The 5 kg battery of a cleaning robot, 155 mm wide, slides sideways onto a 4 mm sheet tray and needs something to come up against at the end of its way. It arrives 11 mm above the tray, because it first has to pass over a low lip, and is then set down; its end face should rest about 0.5 mm from the stop. Bumps push it with up to 150 N, the place is open to spray, nothing may stand out under the tray beyond a low screw head, and 150 a year are needed.

Height decides this part. The battery comes in 11 mm above the tray, so a stop no taller than the lip would let it ride over. At 25 mm there are 14 mm of face left to meet it.

A plain bar does the rest: 110 mm long, so that it bears on most of the 155 mm battery and keeps it square, and 12 mm thick. If 150 N acts right at the top edge, it tips the bar with 150 × 25 = 3.75 Nm. The screws sit 6 mm from the bar's edge, so the two share 625 N, which is little for M4.

The screws come from below into two threaded holes 80 mm apart. These are blind, with 9.4 mm of thread, so the top stays closed. Flat 6061-T6 bar needs no more machining than sawing, drilling and tapping.

The model, in build123d:

```python
"""Battery stop."""

import math
from collections import namedtuple
from build123d import *

def both(*points):
    return [(side * x, y) for x, y in points for side in (-1, 1)]


Drilled = namedtuple("Drilled", "at along d depth tapped sink pitch reamed", defaults=(0, 0, 0, 0))
UP = (0, 0, 1)
PITCH = {3: 0.5, 4: 0.7, 5: 0.8, 6: 1, 8: 1.25, 10: 1.5, 12: 1.75, 16: 2}
CLEAT_L = 110
CLEAT_W = 12
CLEAT_SCREW = 40
BATTERY_LIP = 8
BATTERY_STOP = 25


def tap_drill(hole):
    if hole.reamed:
        return round(4 * hole.d - 1) / 4
    return round((hole.d - (hole.pitch or PITCH[hole.d])) * 20) / 20 if hole.tapped else hole.d


def through(at, along, size, wall, pitch=0):
    """A hole tapped deep enough to pass through a wall of that thickness; here that is the lip's 8 mm, so in the 25 mm high bar it ends blind."""
    past = 2 * (pitch or PITCH[size])
    return Drilled(at, along, size, wall + 2 * past, wall + past, 0, pitch)


def drill(holes):
    """Cuts drilled, tapped and countersunk holes into the part being built."""
    cutters = []
    for hole in holes:
        r, major = tap_drill(hole) / 2, hole.d / 2
        mouth = [(hole.sink / 2, 0), (major, hole.sink / 2 - major)] if hole.sink else [(major, 0)]
        sized = hole.tapped or hole.reamed
        thread = [(major, sized), (r, sized)] if sized else []
        points = [(0, 0), *mouth, *thread, (r, hole.depth), (0, hole.depth + r / math.tan(math.radians(59)))]
        section = Face(Wire.make_polygon([(x, 0, z) for x, z in points]))
        cutters.append(Plane(hole.at, z_dir=hole.along) * Solid.revolve(section, 360, Axis.Z))
    add(cutters, mode=Mode.SUBTRACT)


CLEAT_HOLES = [through((*at, 0), UP, 4, BATTERY_LIP) for at in both((CLEAT_SCREW, 0))]
height = BATTERY_STOP

with BuildPart() as cleat:
    Box(CLEAT_L, CLEAT_W, height, align=(Align.CENTER, Align.CENTER, Align.MIN))
    drill(CLEAT_HOLES)

result = cleat.part
```
